Behind the rear panel of a robot sits a circuit board with small indicator lamps, a switch and a button. Fitters read the lamps in use and reach the controls only for calibration, with this part taken off.

- It sits in a panel opening 47.6 × 31.6 mm with 0.8 mm corners. The panel is 1.5 mm thick, and nothing should stand proud of it except the screws.
- A steel plate behind the panel supports the part. Its sight opening, 35 × 20 mm, must stay clear; from the panel opening's centre it lies 1.5 mm to the right and 3 mm up.
- Two M3 threads are behind it, at (-20, 2.5) and (10, -11.5) mm from the same centre.
- Dry indoor air, occasional fingers, no load.
- 1,000 are needed yearly.

Lamps must be read through it, so the part is clear acrylic sheet. A flat outline with two holes can be laser cut, which needs no mould for 1,000 a year.

At 1.5 mm the sheet is as thick as the panel and lies flush in it. The outline is 47 × 31 mm, which leaves 0.3 mm on every side. Its corners are rounded 1 mm, slightly more than the opening's 0.8 mm, so they cannot bind.

The sheet overlaps the sight opening by at least 2.5 mm all round and rests on the steel behind. Both screw holes fall outside the sight opening. They are 3.4 mm for M3, and the left one keeps 1.8 mm of acrylic to the edge. The screws should therefore only be nipped up, on washers.

The part in OpenSCAD (millimetres):

```openscad
// Window.

$fn = 96;

CLEAR = 3.4; // M3
WINDOW = [10, 159.5];
WINDOW_SIZE = [47, 31];
WINDOW_THICKNESS = 1.5;
WINDOW_SCREWS = [[-10, 162], [20, 148]];
CORNER_RADIUS = 1;

module window() {
    linear_extrude(WINDOW_THICKNESS)
        difference() {
            offset(r = CORNER_RADIUS)
                square([WINDOW_SIZE.x - 2 * CORNER_RADIUS,
                        WINDOW_SIZE.y - 2 * CORNER_RADIUS], center = true);
            for (p = WINDOW_SCREWS)
                translate(p - WINDOW)
                    circle(d = CLEAR);
        }
}

window();
```
